Two 3 mm wire ropes, side by side and 6.2 mm across together, run through a hollow ball screw, which pulls them along. A sleeve swaged on them sits inside the screw, followed by a loose steel tube of 7 mm bore and 9 mm outside, which can be cut to any length. Twelve parts a year are needed to close the screw's end behind that tube and hold it there against 2.5 kN. The screw's end is tapped M10 × 0.75, 12 mm deep; nothing may stand out of it, and the ropes must pass freely.

The ropes run through the middle, so the part is a threaded ring with a 7 mm bore, as wide as the tube's. That leaves little wall: between the bore and the root of the M10 × 0.75 thread there are 26 mm², which 2.5 kN loads to 95 MPa. Heat-treated 42CrMo4 bears that easily.

It is 10 mm long, so nearly the whole tapped depth carries and the plug still ends flush. A hexagon socket has no room round the ropes. A slot across one end, 1.7 mm wide and 1.2 mm deep, takes a forked driver that straddles them. The other end is chamfered by half a pitch to start the fine thread. Turning, threading and one milled slot finish it; blackening adds no thickness that the thread would notice.

The model, in build123d:

```python
"""Leg rope plug. Screws into the ball screw's tail, and presses the spacer on the rope's sleeve."""

from math import atan2, cos, degrees, pi, radians, sin, sqrt
from types import SimpleNamespace as Sizes
from build123d import *

LEG = Sizes(
    name="Leg", radius=40, stroke=105, rope=3, ropes=(-1.6, 1.6), plane=19, idler_r=25,
    main=(49, 59), guide=(-29, -25), drum=(14, 48.5), drum_d=83, hub=None, barrel=(9, 18), lead_off=(-45, 5), bend=15, neck=7, slit=3.2,
    pin=20, pin_bore=11, pin_head=(34, 2.5), pin_end=8, bearing=(20, 42, 15), race=((38, 3), (33, 15)), inner_face=28, bearing_at=(15, 33.5), seats=(30, 33.5), spacer=26, lock_nut=(32, 6),
    hub_screw=6, hub_tap=15.5, hub_circle=31, hub_index=(45, 90), hub_holes=(0, 90, 180, 270), hub_dowels=(), dowel=(6, 16),
    screw=16, lead=5, bore=7, journal=12, nut_at=136, nut=28, nut_gap=4, overrun=3.5, collar=(34, 3), nose=26, nut_bearing=(30, 47, 18),
    housing=54, wall=4, foot=(14, 8), mount=5, mount_length=20, mount_y=20, mount_z=(6, -7), dowel_y=8, lid=5, lid_screw=4, lid_pitch=43,
    motor=(44, 76), encoder=(36, 12), shaft=6, pilot=(20, 2), motor_x=-2, centres=55.1, motor_screw=4, motor_pitch=34,
    tooth=3, teeth=(50, 20), belt=9, belt_back=1.2, wheel_hub=40, recess=29, coupling=(25, 32), grip=10, spigot=12, yoke=10, yoke_web=3, yoke_boss=20, roller=(10, 4), stud=5,
    idler_w=10, axle=(12, 18), needle=16, fork=(20, 18), fork_end=12, tie=8, tie_nut=(6.5, 8), tie_length=35, take_up=6,
    post=Sizes(thick=8, y=(-8, 13), top=8, finger=14, heel=(13, 16, 7), dowel=4.5, screw=8, screw_length=16),
    sleeve=9.1, plug=10, plug_pitch=0.75, stop_pin=(8, 16), stop_r=28.5, stop_arc=180,
    lead_window=(72, -15, 26, 20), rated=40, peak=80, speed=242, amps=4.6, wire="AWG18", bus_wire="AWG18", contact=7, clip=5.2,
)
ARM = Sizes(
    name="Arm", radius=30, stroke=68, rope=2, ropes=(-1.1, 1.1), plane=15, idler_r=17,
    main=(36, 44), guide=(-14.5, -11.5), drum=(0, 35.5), drum_d=62, hub=(48, 11), barrel=(7, 11), lead_off=(-48, 15), bend=10, neck=5.5, slit=3.4,
    pin=15, pin_bore=9, pin_head=(24, 2), pin_end=0.5, bearing=(15, 28, 7), race=((24, 0.3), (21, 7)), inner_face=21, bearing_at=(6, 28.5), seats=(13, 28.5), spacer=20, lock_nut=(25, 5),
    hub_screw=4, hub_tap=12.5, hub_circle=19, hub_index=(0, 60), hub_holes=(60, 120, 240, 300), hub_dowels=(30, 150, 210, 330), dowel=(4, 12),
    screw=10, lead=2, bore=4.6, journal=8, nut_at=88, nut=19, nut_gap=3, overrun=2.5, collar=(23, 2), nose=17, nut_bearing=(20, 32, 14),
    housing=38, wall=3, foot=(10, 7), mount=4, mount_length=14, mount_y=14, mount_z=(4.5, -5), dowel_y=5.5, lid=3, lid_screw=3, lid_pitch=30,
    motor=(30, 60), encoder=(26, 11), shaft=4, pilot=(12, 1.5), motor_x=4, centres=36.6, motor_screw=3, motor_pitch=23,
    tooth=2, teeth=(48, 16), belt=6, belt_back=0.7, wheel_hub=26, recess=22, coupling=(20, 25), grip=8, spigot=10, yoke=7, yoke_web=2, yoke_boss=15, roller=(7, 3), stud=3,
    idler_w=8, axle=(8, 13), needle=12, fork=(14, 13), fork_end=8, tie=5, tie_nut=(4, 5.1), tie_length=25, take_up=5,
    post=Sizes(thick=6, y=(-4.5, 9.5), top=4.5, finger=10, heel=(10, 10, 5), dowel=3.5, screw=5, screw_length=12),
    sleeve=6.1, plug=7, plug_pitch=0.5, stop_pin=(6, 12), stop_r=21, stop_arc=165,
    lead_window=(39, -12, 20, 18), rated=27, peak=36, speed=148, amps=1.8, wire="AWG20", bus_wire="AWG22", contact=4, clip=4,
)
IDLER_TILT = 30  # sets the return strand beside the screw strand, clear of the motors
SEAT = 0.02
for k in (LEG, ARM):
    k.back_plane = k.plane + k.idler_r
    k.rim_at = k.hub[1] if k.hub else k.drum[0]
    k.stop_depth = k.stop_pin[1] - (k.main[1] - k.main[0])
    k.dowel_hole = k.dowel[0] + SEAT / 2
    k.groove, k.ridge = 4 * k.ropes[1], 0.3 * k.rope
    k.lid_at = k.nut_at + k.collar[1] + k.nut_bearing[2]
    k.housing_at = k.lid_at - k.nut_bearing[2] - k.wall
    k.belt_at = k.lid + 2.5
    k.wheels = [round(n * k.tooth / pi - k.tooth / 4, 2) for n in k.teeth]
    k.coupling_at = k.nut_at + k.nut + k.nut_gap
    k.yoke_at = k.coupling_at + k.coupling[1] + k.yoke_web - k.yoke / 2
    k.screw_length = k.stroke + k.nut + k.nut_gap
    k.nose_length = k.nut_at + k.nut - k.lid_at
    k.passage = k.barrel[0] + 0.5
    k.idler_d = 2 * k.idler_r + k.rope
    k.idler_x = k.plane + k.idler_r * sin(radians(IDLER_TILT))
    k.idler_y = -k.radius + k.idler_r * cos(radians(IDLER_TILT))
    k.fork_reach = k.idler_d / 2 + 1.5 + k.fork_end
    k.post_reach = k.fork_reach + k.take_up
    k.post.screw_at = (k.post.thick + k.post.heel[0] / 2, k.post.y[0] + k.post.heel[1] / 2)
    k.motor_y = -k.radius + sqrt(k.centres ** 2 - (k.plane - k.motor_x) ** 2)
    k.belt_angle = degrees(atan2(-(k.motor_y + k.radius), k.motor_x - k.plane))


def block(xs, ys, zs, mode=Mode.ADD):
    (x0, x1), (y0, y1), (z0, z1) = sorted(xs), sorted(ys), sorted(zs)
    add(Solid.make_box(x1 - x0, y1 - y0, z1 - z0, Plane((x0, y0, z0))), mode=mode)


def outline(points, radius=0):
    """A face through corner points, rounded by radius; a point's third number is a radius of its own."""
    with BuildSketch(mode=Mode.PRIVATE) as sketch:
        corners = [p[:2] for p in points]
        turn = sum(a[0] * b[1] - a[1] * b[0] for a, b in zip(corners, corners[1:] + corners[:1]))
        Polygon(*(corners if turn > 0 else corners[::-1]), align=None)
        for p in points:
            if r := p[2] if len(p) > 2 else radius:
                fillet(sketch.vertices().sort_by_distance((p[0], p[1], 0))[0], r)
    return sketch.sketch


def spin(profile, mode=Mode.ADD):
    """Revolves a profile of (diameter, z) about z."""
    revolve(Plane.XZ * outline([(d / 2, z) for d, z in profile]), Axis.Z, mode=mode)


def rope_plug_profile(k):
    d, edge = k.plug, k.plug_pitch / 2
    return [(k.bore, 0), (d - 2 * edge, 0), (d, edge), (d, d), (k.bore, d)]


k = LEG

with BuildPart() as p:
    spin(rope_plug_profile(k))
    block((-k.plug, k.plug), (-0.85, 0.85), (k.plug - 1.2, k.plug), Mode.SUBTRACT)

result = p.part
```
